A hinge pin lies in two open half-round seats, one in the top of each cheek of a bracket. This part closes one seat, so that the pin can turn but not lift out.

Requirements:
- Pin: 9.9 mm diameter, its axis level with the cheek's flat top. The cheek's half of the seat is 10.0 mm.
- Cheek top: 35.4 mm long across the pin and 13 mm wide along it.
- Two M6 threads in the cheek, 10 mm either side of the pin axis and 7.1 mm from the cheek's inner face. An arm swings right beside that face.
- Lift: allow 65 N, the weight of stand and grinder carried by the handle, shared by two caps.
- Side thrust on the pin reaches 1.3 kN per cheek and should go into the cheek.
- Abrasive dust, no regular oiling.
- 40,000 a year.

Only about 33 N lifts each cap, so strength hardly matters; a dry-running bearing at low cost does. Glass-filled nylon, PA6-GF30, injection moulded, gives both and needs no machining.

The block is 35 x 11.6 x 8.5 mm. Centred on the threads, it stays 1.3 mm back from the cheek's inner face, clear of the arm. Its half-round seat is 10.1 mm, a little larger than the cheek's 10.0 mm, so side thrust meets the metal first. Above the pin 3.4 mm of nylon remains.

The two holes are 6.6 mm for M6 bolts, and 1° of draft lets the part leave the mould. The bolt heads bear straight on the nylon, which can creep, so the bolts need thread lock as well as preload.

The part in CadQuery (millimetres):

```python
"""Cap."""

import cadquery as cq

CLEAR = {5: 5.3, 6: 6.6, 8: 9, 10: 10.5}
PIN_D = 10
CAP_L, CAP_W, CAP_H, CAP_BOLT, CAP_SEAT = 35, 11.6, 8.5, 10, PIN_D + 0.1

outline = cq.Sketch().rect(CAP_L, CAP_W).vertices().fillet(1.5)
seat = cq.Workplane("XZ").circle(CAP_SEAT / 2).extrude(CAP_W / 2, both=True)
bolts = (
    cq.Workplane("XY")
    .rarray(2 * CAP_BOLT, 1, 2, 1)
    .circle(CLEAR[6] / 2)
    .extrude(CAP_H, taper=1)
)

cap = (
    cq.Workplane("XY")
    .placeSketch(outline)
    .extrude(CAP_H, taper=1)
    .faces(">Z")
    .edges()
    .fillet(0.6)
    .cut(seat)
    .cut(bolts)
)

result = cap
```
